A cover glass protects the lens of a small aerial camera. Design the ring that holds it on the camera's case and gives the lens its visible frame.

Datum: the case's front face on the lens axis, z forward; mm. That face is 17 across and its wall 1.1 thick, with an 11 hole. The lens's head, 8.4 across, ends at z −0.2. Light enters it within 2 of the axis, at up to 60° to it, and nothing may cut into that cone. The glass is 14 across with a flat rim 0.6 thick; its dome rises 1.4 above the underside of the rim and must not touch the lens. Stray reflections near the lens are unwelcome. The ring carries only the glass, 0.3 g, and the odd fingertip. Yearly need: 50,000.

Black ABS, injection moulded, is cheap, keeps reflections down and glues well to case and glass. The ring is round throughout, so a plain two-part mould makes it.

A spigot 10.9 mm across fills the depth of the case's wall and centres the ring on the lens. The flange, 16.8 mm across, stays just inside the edge of the case. The glass lies on a ledge at z 0.9, inside a rim with 0.05 to 0.1 mm of room round it for glue.

The bore is 9 mm, which clears the lens's head by 0.3 mm all round. The steepest light stands 2 + 1.1 × 1.73 = 3.9 mm off the axis at the ledge, inside the 4.5 mm radius. At the rim's top, z 1.8, it is at 5.5 mm, inside 7.1 mm. The rim's outer edge has a 0.6 mm chamfer.

The model, in build123d:

```python
"""Lens ring."""

from build123d import *

LENS_D = 17.2
LENS_RING_T = 1.8


def turned(profile, arc=360):
    """A profile (r, z) revolved about z."""
    return Solid.revolve(Face(Wire.make_polygon([(r, 0, z) for r, z in profile])), arc, Axis.Z)


r = LENS_D / 2 - 0.2
with BuildPart() as ring:
    add(turned([(4.5, -1.1), (5.45, -1.1), (5.45, 0), (r, 0), (r, LENS_RING_T - 0.6), (r - 0.6, LENS_RING_T), (7.1, LENS_RING_T), (7.05, 0.9), (4.5, 0.9)]))

result = ring.part
```
